- Keeps two rows of loose 2.5 mm balls from rolling out at the end of a sliding finger.
- Datum: midway between the ball rows, on the finger's end face; Y across, Z up; mm.
- Finger end: steel, Y ±5.0, Z −2.4 to 4.8. Only the core between the ball grooves is soft enough to join to.
- Balls: centres at Y ±5.4, Z 0.
- Rail: walls at Y ±5.8, floor at Z −3.0. At ball height each wall has a groove, open over Z ±1.2 at the wall and about 6.5 from the middle at Z ±0.5. The plate slides along it without touching.
- Along the travel, 0.8 is free in front of the end face.
- Load: a few newtons when a row creeps, while the finger moves unloaded.
- Goes on after the balls at one end; 120,000 a year, alike for all ends.

At 120,000 a year, a flat piece stamped from strip is the natural form. Stainless 304, 0.4 mm thick, takes half of the free 0.8 mm and is ample for a few newtons.

The balls sit mostly outside the finger's width, so the plate has an ear on each side. The ears reach Y ±6.05, 0.65 mm past the balls' centres. They are 1 mm wide at the tip, which keeps the tips about 0.5 mm clear inside the rail's grooves. The slope above each ear comes nearest to the rail, 0.3 mm from the groove's upper edge.

Away from the ears and their slopes, the outline stays 0.2 mm inside the finger's sides and foot and 0.4 mm below its top. It clears the rail's floor by 0.8 mm.

Three 1 mm holes in a triangle take plug welds. They lie within Y ±2.6 mm, over the soft core and away from the ball grooves. The outline is symmetrical, so one plate fits every end.

The part in CadQuery (millimetres):

```python
"""Stop plate, drawn flat: X is the brief's Y (across), Y is its Z (up), and the thickness lies along Z."""

import cadquery as cq

BODY_L = 52.8
RAIL_FLOOR = 4.2
FINGER_W = 10
BASE_H = 7.2
BASE_LIFT = 0.6
RACE_H = 7.2  # the balls' centres above the rail's back
PLATE_T, PLATE_INSET, PLATE_DROP, PLATE_R = 0.4, 0.2, 0.4, 0.4  # the plate stands back from the base's edges, and further from its top
PLATE_EAR, PLATE_EAR_W, PLATE_FOOT = 6.05, 1, 3.8
WELD_D, WELDS = 1, [(0, 2.3), (-2.1, -0.7), (2.1, -0.7)]  # plug welds in the soft core, from the middle between the ball rows
FINGER_Z = BODY_L + RAIL_FLOOR + BASE_LIFT
RACE_Z = BODY_L + RACE_H
FINGER_RACE_H = RACE_Z - FINGER_Z


def plate_corners():
    """The stop plate's outline about the middle between the ball rows; its ears reach into the rail's raceways."""
    side, top, foot = FINGER_W / 2 - PLATE_INSET, BASE_H - FINGER_RACE_H - PLATE_DROP, PLATE_INSET - FINGER_RACE_H
    half = [(PLATE_FOOT, foot), (PLATE_EAR, -PLATE_EAR_W / 2), (PLATE_EAR, PLATE_EAR_W / 2), (side, PLATE_EAR_W / 2 + PLATE_EAR - side), (side, top)]
    return half + [(-x, y) for x, y in reversed(half)]


plate = (
    cq.Workplane("XY")
    .polyline(plate_corners())
    .close()
    .extrude(PLATE_T)
    .edges("|Z")
    .fillet(PLATE_R)
    .faces(">Z")
    .workplane(origin=(0, 0, 0))
    .pushPoints(WELDS)
    .hole(WELD_D)
)

result = plate
```
